An air cylinder beside a magazine slide pushes and pulls the slide's moving plate with up to 157 N, and a link must carry this force across to the plate. With the plate's top, its front edge and the middle between the rails as datums, the plate ends 85 mm to the left and has M5 threads 60 left, at 10 and 48 back; the cylinder's rod ends in a steel knuckle whose top is level with the plate's, with an upright M8 thread 113 left and 4 back, and the rod's axis runs 12 below. The lift's table comes down to 35 mm above the plate, screw heads near the M5 threads are sunk, and 80 links are needed a year.

Knuckle and plate offer level tops, so a flat piece laid across both is enough: 6 mm 6061 plate, laser cut and tumbled, with no bend and no milling. With the M8 screw's head it stands 14 mm high, well under the table.

It is L-shaped. One arm, 32 mm wide, reaches out over the knuckle; the other runs back along the moving plate, so that the two M5 screws stand 38 mm apart. The force acts 53 mm beside them and tries to turn the lug, which loads each screw crosswise with 157 × 53 / 38 = 219 N. Closer screws would take more.

Both arms, equally wide, bend in their own plane, where they are stiffest. In that plane the load is highest where the rear one leaves the corner, 30 mm from its screw: 219 × 30 / (6 × 32² / 6) = 6.4 MPa. The rod's axis, 15 mm below the lug's middle, also twists the arm over the knuckle: 157 × 15 / (0.29 × 32 × 6²) = 7 MPa. The inner corner is rounded to 6 mm.

CAD program (OpenSCAD, mm):

```openscad
// Drive lug.

$fn = 96;

CLEARANCE = [[3, 3.4], [4, 4.5], [5, 5.5], [6, 6.6], [8, 9], [10, 11]];
SHIFT_X = -113;
DRIVE_LUG_T = 6;
DRIVE_LUG_SCREWS = [for (v = [10, 48]) [-60, v]];
KNUCKLE_Y = 4;
eps = 0.01;

function unit(v) = v / norm(v);

// Arc that rounds corner p, between the unit directions a and b of its sides.
function corner_arc(p, a, b, radius) =
    let (
        half = acos(a * b) / 2,
        centre = p + unit(a + b) * radius / sin(half),
        first = p + a * radius / tan(half) - centre,
        last = p + b * radius / tan(half) - centre,
        start = atan2(first[1], first[0]),
        turn = (atan2(last[1], last[0]) - start + 540) % 360 - 180,
        steps = ceil($fn * abs(turn) / 360)
    )
    [for (i = [0 : steps])
        centre + radius * [cos(start + turn * i / steps), sin(start + turn * i / steps)]];

function xy(corner) = [corner[0], corner[1]];

// Extrudes a polygon; the third number at a corner is its radius.
module pad(outline, length) {
    n = len(outline);
    linear_extrude(length)
        polygon([
            for (i = [0 : n - 1])
                let (
                    p = xy(outline[i]),
                    a = unit(xy(outline[(i + n - 1) % n]) - p),
                    b = unit(xy(outline[(i + 1) % n]) - p)
                )
                each corner_arc(p, a, b, outline[i][2])
        ]);
}

module drill(points, d, depth) {
    for (p = points)
        translate([p[0], p[1], -eps])
            cylinder(d = d, h = depth + 2 * eps);
}

difference() {
    pad([[-138, -14, 3], [-52, -14, 10], [-52, 58, 3], [-84, 58, 3], [-84, 18, 6], [-138, 18, 3]], DRIVE_LUG_T);
    drill(DRIVE_LUG_SCREWS, lookup(5, CLEARANCE), DRIVE_LUG_T);
    drill([[SHIFT_X, KNUCKLE_Y]], lookup(8, CLEARANCE), DRIVE_LUG_T);
}
```
